Design the rest on which a 2.25 kg drone is shown 30 degrees nose down, and from which it is lifted by hand. Take the centre of the drone's flat belly as datum, with x to port and y aft: the belly is 90 mm wide, has 9 mm holes at (±37.5, 20) for two 8 mm pins, 36 mm long, that must stand 24 mm out of this part, and has screw heads up to 2.4 mm high at (±36, -10), (±41, 4), (34, -22), (-38.5, -24) and (-38.5, -56). Below is a vertical pipe of 33.4 mm diameter, whose end is centred at y = -18.5, 17 mm under the belly; the load is 19 N onto the rest and 11 N down the slope, indoors, for 20 stands a year.

The drone needs a flat rest, something to stop it sliding and a firm seat on the pipe. One PLA print does all three. It is printed lying on the face that the drone touches, so that face comes out flat.

The pad is 88 × 102 mm and 6 mm thick, centred within 0.5 mm of the pipe's end. Under it a slanted socket, 40 mm across, takes 12 mm of pipe in a 33.75 mm bore. That leaves 0.35 mm for glue and a wall of 3.1 mm.

The pins sit 12 mm deep in bosses of 12.4 mm. Their centres lie at y = 20.5, half a millimetre behind the belly's holes, because the drone slides forward until the holes' rear walls meet the pins.

Seven pockets, 9 mm across and 2.4 mm deep, take the screw heads, so that the belly lies on the pad and not on its screws. The tallest head just fills its pocket, so that depth is checked after printing.

The model, in CadQuery:

```python
"""Stand cradle. A slanted pad on a socket for the post, in the craft frame: x to port, y aft, z up, origin 15 above the centre of the belly"""

import cadquery as cq

BASE_T = 10
POST_D = 33.4
POST_L = 148
GLUE_PLAY = 0.35  # on the diameter of a printed seat
CRAFT_AT, CRAFT_PITCH, CRAFT_YAW = (0, 0, 195), 30, -45
CRADLE_X, CRADLE_Y, CRADLE_T, SOCKET_D, SOCKET_DEPTH = 44, (-70, 32), 6, 40, 12
CRADLE_CORNER, HEAD_POCKET = 6, (9, 2.4)
DOWEL_D = 8
DOWEL_L = 36
DOWEL_OUT = 24
DOWEL_PLAY = 1
DOWEL_HOLES = [(x, 20) for x in (-37.5, 37.5)]
DOWELS = [(x, y + DOWEL_PLAY / 2) for x, y in DOWEL_HOLES]  # the craft hangs on them by the rear walls of its holes
SADDLE_FOOT = -13
PLATE_T = 2
BELLY = SADDLE_FOOT - PLATE_T
STANDOFFS = [(side * x, y) for x, y in ((36, -10), (29, 70)) for side in (1, -1)]
WALL = 2
LUGS = [(x, y) for y in (4, 78) for x in (41, -41)]
POWER_SCREWS = [(-38.5, y) for y in (-56, -24)]
MOUNT_SCREWS = [(34, -78), (34, -22)]
CRAFT = (
    cq.Location(CRAFT_AT)
    * cq.Location((0, 0, 0), (0, 0, 1), CRAFT_YAW)
    * cq.Location((0, 0, 0), (1, 0, 0), CRAFT_PITCH)
)
POST_TOP = CRAFT.inverse * cq.Location((0, 0, BASE_T + POST_L))  # the post's end, in the craft frame

socket = (
    cq.Workplane(cq.Plane(POST_TOP))
    .workplane(offset=-SOCKET_DEPTH)
    .circle(SOCKET_D / 2)
    .extrude(2 * SOCKET_D)
    .cut(
        cq.Workplane(origin=(0, 0, BELLY - CRADLE_T / 2))
        .box(200, 200, 100, centered=(True, True, False))
    )
)
pad = (
    cq.Workplane(origin=(0, sum(CRADLE_Y) / 2, BELLY))
    .rect(2 * CRADLE_X, CRADLE_Y[1] - CRADLE_Y[0])
    .extrude(-CRADLE_T)
    .edges("|Z")
    .fillet(CRADLE_CORNER)
)
dowel_bosses = (
    cq.Workplane(origin=(0, 0, BELLY))
    .pushPoints(DOWELS)
    .circle(DOWEL_D / 2 + WALL + 0.2)
    .extrude(-(DOWEL_L - DOWEL_OUT + WALL))
)
dowel_seats = (
    cq.Workplane(origin=(0, 0, BELLY))
    .pushPoints(DOWELS)
    .circle((DOWEL_D + GLUE_PLAY) / 2)
    .extrude(-(DOWEL_L - DOWEL_OUT))
)
# room for the belly's screw heads
head_pockets = (
    cq.Workplane(origin=(0, 0, BELLY))
    .pushPoints([(x, y) for x, y in STANDOFFS + LUGS + MOUNT_SCREWS + POWER_SCREWS if CRADLE_Y[0] < y < CRADLE_Y[1]])
    .circle(HEAD_POCKET[0] / 2)
    .extrude(-HEAD_POCKET[1])
)
post_seat = (
    cq.Workplane(cq.Plane(POST_TOP))
    .circle((POST_D + GLUE_PLAY) / 2)
    .extrude(-SOCKET_DEPTH)
)

result = (
    socket.union(pad)
    .union(dowel_bosses)
    .cut(dowel_seats)
    .cut(head_pockets)
    .cut(post_seat)
)
```
